Design the rear length of an uncrewed aircraft's fuselage; 20 a year. Datum: x forward from the tail face, y from the centre plane, z up from the ground.

- Front end, x 530: bonded over the centre length's 16 mm lip, flush with a hull about 200 wide and 230 deep.
- Tail: 76 wide, z 318 to 397. The cruise motor's plate takes four M4 screws on a 44 mm square about z 357; a 22 x 9 cable slot lies at z 325.5. Motor torque is 3 N m, thrust about 70 N.
- Wing: seats at z 404 from x 235 forward. M6 screws at x 430, y ±72, each in an 11.1 mm sleeve that also guides the wing down. Connectors at x 475, y ±63.
- Legs: 14 mm tubes at x 370, 43° from vertical, entering at y ±79, z 275. Each brings 500 N at touchdown. Its root flange, 62 x 22 x 5, is held there by two M3 screws, 50 apart along x.
- Regulator board: M3 screws on a 90 mm square about x 448, z 262.
- Autopilot tray: four rubber balls, 70 x 82 apart, about x 314, z 320.

Outdoor use, -10 to 45 °C. Our machine takes 600 mm.

So many mounts inside a closed, tapering hull suit sintered PA12: skin, posts and webs come out as one 530 mm piece, and 20 a year repay no mould.

The skin is 1 mm, with ring frames at the wing screws and near the tail. The legs bring the largest load. Each tube sits in a sleeve 21 mm across, tied to three cross webs, the middle one 3.5 mm thick, and a 2.5 mm plate braces the sleeve fore and aft.

The wing screws' inserts lie 9 mm below the seat, on gussets from the side walls. The 11.5 mm bores above them have a lead-in and take the wing's sleeves as pilots. The tail ends in a 12.5 mm thick wall, deep enough for the M4 inserts, with a 44 mm hole through it.

A large opening in the wing seat lets powder out and hands in. Six 5 mm holes drain the keel, at x 136, 344, 358, 381, 411 and 480, one in each bay between frames and webs. The one at x 480 alone would drain only the part ahead of the ring frame at the wing screws: that frame would hold back water 6 mm deep, and the leg webs, closed up to z 252, would hold it 16 mm deep behind them.

CAD program (CadQuery, mm):

```python
"""Rear fuselage. It bears the rear legs, the regulator board, the avionics tray and the firewall, which is the cruise motor's plate.

Here the tail face lies at x = -780, so x is 780 less than in the brief; y and z are the same.
"""

import math
import cadquery as cq

GLUE, SLIP, SEAM = 0.15, 0.2, 0.3  # gaps a side in printed pieces: bonded, sliding, round a cover
SHELL_B = (53, 47, 41.3)  # a D-sub shell size of IEC 60807, its lengths along the flange: flange, holes, rear
FLANGE_WIDTH = 12.5
REAR_WIDTH = 10.7
FLANGE_SEAT = 4
FLANGE_T = 1
POCKET_PLAY = 0.7  # a side; the plug floats by 0.5 on its bushes
FUSELAGE = [(-780, 38, 318, 397, 2.3), (-666, 62, 274, 414, 2.5), (-555, 82, 241, 430, 2.6), (-430, 94, 235, 446, 2.7),
            (-200, 100, 235, 466, 2.7), (100, 100, 236, 472, 2.7), (500, 100, 238, 472, 2.6), (720, 96, 246, 468, 2.4),
            (900, 82, 263, 450, 2.2), (1050, 57, 286, 416, 2), (1160, 27, 312, 370, 2), (1216, 6, 329, 341, 2)]
TAIL_X = FUSELAGE[0][0]
THRUST_Z = 357
REAR_JOINT = -250
WALL = 1
FRAME = 1.5
FRAME_DEPTH = 7
PLY = 3
WING_SEAT = (-545, 10, 404)
WING_BOLTS, WING_BOLT_Y = ((-135, 70), (-350, 60)), 72  # x and screw length
WING_SLEEVE_D = 11.112
WING_PILOT = 9
# Half widths, front and rear; drains in the keel, here one in each bay between frames and webs
WING_OPENINGS, DRAIN_D, DRAIN_X = (60, 54), 5, (-644, -436, -422, -399, -369, -300, -210, -120, 155, 230, 350)
REGULATORS_AT = (-332, 0, 262)
REGULATOR_HOLES = (90, 90)
AVIONICS_AT = (-466, 0, 335)
DAMPER_GRID = (70, 82)
DAMPER, DAMPER_NECK, DAMPER_LIP = 15, 6.5, (9, 2)  # hollow silicone balls, on which the tray swings at 25 Hz, below the rotors' speed
FIREWALL_SCREWS = 44
CRUISE_SLOT, CRUISE_SLOT_Z = (22, 9), 325.5  # the cruise controller's leads and their XT60 plug pass it, before its grommet goes in
LEG_X, LEG_FOOT, LEG_SPLAY, LEG_TUBE_D = (548, -410), (305, 32), 43, 14
LEG_TUBE_RUN = (22, 385)
LEG_TOP = 332
LEG_FLANGE, LEG_SCREWS = (62, 22, 5), 50  # the root flange, by which a leg is changed
LEG_WEBS, LEG_PLATE = ((-22, 1.5, 312), (0, 3.5, 328), (22, 1.5, 312)), 2.5  # cross webs at each pair of legs: x, thick, top
SIDES = (1, -1)
X, Y, Z = cq.Vector(1, 0, 0), cq.Vector(0, 1, 0), cq.Vector(0, 0, 1)
FAR = 2000


def block(x0=-FAR, x1=FAR, y0=-FAR, y1=FAR, z0=-FAR, z1=FAR):
    return cq.Solid.makeBox(x1 - x0, y1 - y0, z1 - z0, cq.Vector(x0, y0, z0))


def pad(length, width, z0, z1):
    return block(-length / 2, length / 2, -width / 2, width / 2, z0, z1)


def post(d, z0, z1):
    return cq.Solid.makeCylinder(d / 2, z1 - z0, cq.Vector(0, 0, z0))


def funnel(d, lead):
    """The lead-in at the mouth of a hole that runs down from z = 0."""
    return cq.Solid.makeCone(d / 2 - 0.5, d / 2 + lead + 0.5, lead + 1, cq.Vector(0, 0, -lead - 0.5))


def slot(length, width, z0, z1):
    return cq.Workplane(origin=(0, 0, z0)).slot2D(length, width).extrude(z1 - z0).val()


def at(x, y, z=0):
    return cq.Location(cq.Vector(x, y, z))


def frame(origin, z=Z, x=None):
    """A place whose z runs along z, with its x as near to x as can be."""
    z = z.normalized()
    if x is None:
        x = X if abs(z.x) < 0.9 else Z
    return cq.Location(cq.Plane(cq.Vector(origin), x - z * x.dot(z), z))


def sided(place, side):
    """The same place on that side of the aircraft."""
    p = cq.Plane(place)
    origin, z, x = (cq.Vector(v.x, side * v.y, v.z) for v in (p.origin, p.zDir, p.xDir))
    return frame(origin, z, x)


def both(place):
    return [sided(place, side) for side in SIDES]


def grid(dx, dy):
    return [at(i * dx / 2, j * dy / 2) for i in (-1, 1) for j in (-1, 1)]


def placed(places, shapes):
    """Each of the shapes at each of the places."""
    return [s.moved(p) for p in places for s in shapes]


INSERT_LENGTH = {3: 6, 4: 8, 5: 10, 6: 10}


def insert_boss(d):
    return post(2 * d + 3, -INSERT_LENGTH[d] - 4.5, 0)


def insert_hole(d, above=0.5):
    return post(d + 1, -INSERT_LENGTH[d] - 3, above)


def eased(rows, x):
    """The row at x, on curves that pass through the given rows and never overshoot them."""
    k = min(max(sum(r[0] <= x for r in rows) - 1, 0), len(rows) - 2)

    def slope(i, c):
        p, q = ((rows[j + 1][c] - rows[j][c]) / (rows[j + 1][0] - rows[j][0]) for j in (max(i - 1, 0), min(i, len(rows) - 2)))
        return 2 * p * q / (p + q) if p * q > 0 else 0

    h = rows[k + 1][0] - rows[k][0]
    t = (x - rows[k][0]) / h
    return [(1 + 2 * t) * (1 - t) ** 2 * rows[k][c] + t * (1 - t) ** 2 * h * slope(k, c)
            + t * t * (3 - 2 * t) * rows[k + 1][c] + t * t * (t - 1) * h * slope(k + 1, c) for c in range(1, len(rows[0]))]


def hull_quarter(rows, x, side, up, inset=0.0):
    """The poles of one quarter of the ring at x, from the keel or crown to the widest line."""
    row, ahead = eased(rows, x), eased(rows, x + 0.1)
    half, low, high = (v + way * inset * math.hypot(1, (w - v) / 0.1) for v, w, way in zip(row, ahead, (-1, 1, -1)))
    full = (2 ** (-1 / row[3]) - 0.5) / 0.375
    return [cq.Vector(x, side * half * u, (low + high + up * (high - low) * w) / 2) for u, w in ((0, 1), (full, 1), (1, full), (1, 0))]


def hull_ring(rows, x, inset=0.0):
    return cq.Wire.assembleEdges([cq.Edge.makeBezier(hull_quarter(rows, x, side, up, inset)[::side * up])
                                  for side, up in ((1, 1), (1, -1), (-1, -1), (-1, 1))])


def hull(rows, x0, x1, inset=0.0, step=45):
    """The hull from x0 to x1, or what lies so far inside it, lofted through rings that stand closer where its width changes fast."""
    xs, run = [x0 + (x1 - x0) * k / 800 for k in range(801)], [0]
    halves = [eased(rows, x)[0] for x in xs]
    for a, b in zip(halves, halves[1:]):
        run.append(run[-1] + math.hypot(xs[1] - xs[0], 1.5 * (b - a)))
    count = max(round(run[-1] / step), 2)
    stations = [xs[sum(r <= run[-1] * k / count - 1e-6 for r in run)] for k in range(count + 1)]
    return cq.Solid.makeLoft([hull_ring(rows, x, inset) for x in stations])


def connector_boss(shell, front=12):
    return pad(shell[0] + 5, FLANGE_WIDTH + 4.5, -12, front)


def connector_pocket(shell):
    """For the socket of a pair of D-sub connectors: room for flange and rear shell, and two pilot holes."""
    flange, holes, rear = shell
    rooms = [pad(flange + 2 * POCKET_PLAY, FLANGE_WIDTH + 2 * POCKET_PLAY, -FLANGE_SEAT, 10),
             pad(rear + 2 * POCKET_PLAY, REAR_WIDTH + 2 * POCKET_PLAY, -16, 0)]
    screws = [at(s * holes / 2, 0, FLANGE_T - FLANGE_SEAT) for s in SIDES]
    return rooms + placed(screws, [post(1.7, -7.5, 0)])


ROOT_CONNECTORS = both(at(-305, 63, WING_SEAT[2]))
WING_INSERTS = both(at(WING_BOLTS[1][0], WING_BOLT_Y, WING_SEAT[2] - WING_PILOT))
LEG = frame((0, *LEG_FOOT), cq.Vector(0, -math.sin(math.radians(LEG_SPLAY)), math.cos(math.radians(LEG_SPLAY))))
LEG_INSERTS = [frame((s * LEG_SCREWS / 2, 0, LEG_TOP), -Z) for s in SIDES]  # in the leg's frame
REGULATOR_INSERTS = [at(*REGULATORS_AT) * p for p in grid(*REGULATOR_HOLES)]
DAMPERS = [at(*AVIONICS_AT) * at(0, 0, -DAMPER) * p for p in grid(*DAMPER_GRID)]
TAIL = frame((TAIL_X, 0, THRUST_Z), -X, Z)  # z points aft, x up
FIREWALL_INSERTS = [TAIL * p for p in grid(FIREWALL_SCREWS, FIREWALL_SCREWS)]
CRUISE_GROMMET = TAIL * frame((CRUISE_SLOT_Z - THRUST_Z, 0, 0), Z, Y)


def ring_frame(x):
    rim = cq.Wire.makePolygon([cq.Vector(x, y, z) for y, z in ((-120, 200), (120, 200), (120, 500), (-120, 500))], close=True)
    return cq.Solid.extrudeLinear(rim, [hull_ring(FUSELAGE, x, FRAME_DEPTH)], X * FRAME).moved(at(-FRAME / 2, 0))


def well(x0, x1, z, grow=0.0):
    return block(x0 - grow, x1 + grow, -120, 120, z - 1.5 * grow, 500)


def opening(x0, x1, half, z0, z1, radius=6):
    return (
        cq.Workplane(origin=((x0 + x1) / 2, 0, z0))
        .rect(x1 - x0, 2 * half)
        .extrude(z1 - z0)
        .edges("|Z")
        .fillet(radius)
        .val()
    )


def drains():
    return placed([at(x, 0) for x in DRAIN_X], [post(DRAIN_D, 225, 275)])  # the keel rises to z 266 at the rearmost


def leg_sockets(x):
    """Three cross webs with a sleeve for each leg tube, a plate that braces it fore and aft, and a seat for the leg's flange."""
    seat = [slot(LEG_FLANGE[0] + 4, LEG_FLANGE[1] + 4, LEG_TOP - 16, LEG_TOP + 2.5), *placed(LEG_INSERTS, [insert_boss(3)])]
    sleeve = post(LEG_TUBE_D + 7, LEG_TOP, LEG_TUBE_RUN[1] + 3)
    plate = pad(2 * LEG_WEBS[-1][0], LEG_PLATE, LEG_TOP, LEG_TUBE_RUN[1] - 5)
    way = cq.Solid.makeCylinder(56 / 2, 60, cq.Vector(x - 30, 0, 280), X)
    webs = [block(x + dx - thick / 2, x + dx + thick / 2, z1=top).cut(way) for dx, thick, top in LEG_WEBS]
    return webs + placed(both(at(x, 0) * LEG), [*seat, sleeve, plate])


def leg_bores(x):
    seat = [slot(LEG_FLANGE[0] + 2 * SEAM, LEG_FLANGE[1] + 2 * SEAM, LEG_TOP - 30, LEG_TOP), *placed(LEG_INSERTS, [insert_hole(3)])]
    bore = [post(LEG_TUBE_D + 2 * GLUE, LEG_TOP - 1, LEG_TUBE_RUN[1] + 0.5),
            funnel(LEG_TUBE_D + 2 * GLUE, 0.8).moved(frame((0, 0, LEG_TOP), -Z))]
    return placed(both(at(x, 0) * LEG), seat + bore)


def wing_bracket(place):
    """A boss for a wing screw's insert, which rises to the seat, on a gusset from the side wall."""
    (x, y, z), seat = place.toTuple()[0], WING_SEAT[2]
    wall = math.copysign(105, y)
    gusset = (
        cq.Workplane("YZ", origin=(x - 2, 0, 0))
        .polyline([(y, seat), (y, z - 14), (wall, z - 40), (wall, seat)])
        .close()
        .extrude(4)
        .val()
    )
    return [post(WING_SLEEVE_D + 7, -INSERT_LENGTH[6] - 4.5, seat - z).moved(place), gusset]


seat, pilot, (lip, lip_t), (wide, high) = WING_SEAT[2], WING_SLEEVE_D + 2 * SLIP, DAMPER_LIP, CRUISE_SLOT
frames = [*(ring_frame(x) for x in (WING_BOLTS[1][0], -640)), well(*WING_SEAT, WALL), *leg_sockets(LEG_X[1])]
bosses = [*(s for p in WING_INSERTS for s in wing_bracket(p)),
          *placed(REGULATOR_INSERTS, [post(9, -40, 0)]),
          *placed(ROOT_CONNECTORS, [connector_boss(SHELL_B)])]
damper_posts = placed(DAMPERS, [post(8, -100, -5), post(lip + 5, -PLY - lip_t - 3.5, 0)])
openings = [well(*WING_SEAT),
            opening(WING_SEAT[0] + 18, REAR_JOINT + 20, WING_OPENINGS[1], seat - 2.5, seat + 1),
            post(44, -14, 1).moved(TAIL),
            *drains()]
cable_way = slot(wide + 2 + 2 * SLIP, high + 2 + 2 * SLIP, -14, 1).moved(CRUISE_GROMMET)
seats = [*leg_bores(LEG_X[1]),
         *placed(ROOT_CONNECTORS, connector_pocket(SHELL_B)),
         *placed(DAMPERS, [post(DAMPER_NECK, -PLY - 1, 1), post(lip + 1.5, -PLY - lip_t - 1.5, -PLY)]),
         *placed(WING_INSERTS, [post(pilot, 0, WING_PILOT + 1), funnel(pilot, 1.8).moved(at(0, 0, WING_PILOT))])]
holes = [s for d, places in ((3, REGULATOR_INSERTS), (4, FIREWALL_INSERTS), (6, WING_INSERTS)) for s in placed(places, [insert_hole(d)])]

room = hull(FUSELAGE, TAIL_X, REAR_JOINT + 1, WALL).cut(block(x1=TAIL_X + 12.5), *frames, *bosses, *damper_posts).clean()
shell = hull(FUSELAGE, TAIL_X, REAR_JOINT).cut(*room.Solids(), *openings, cable_way, *seats, *holes).clean()

result = cq.Workplane(obj=shell)
```
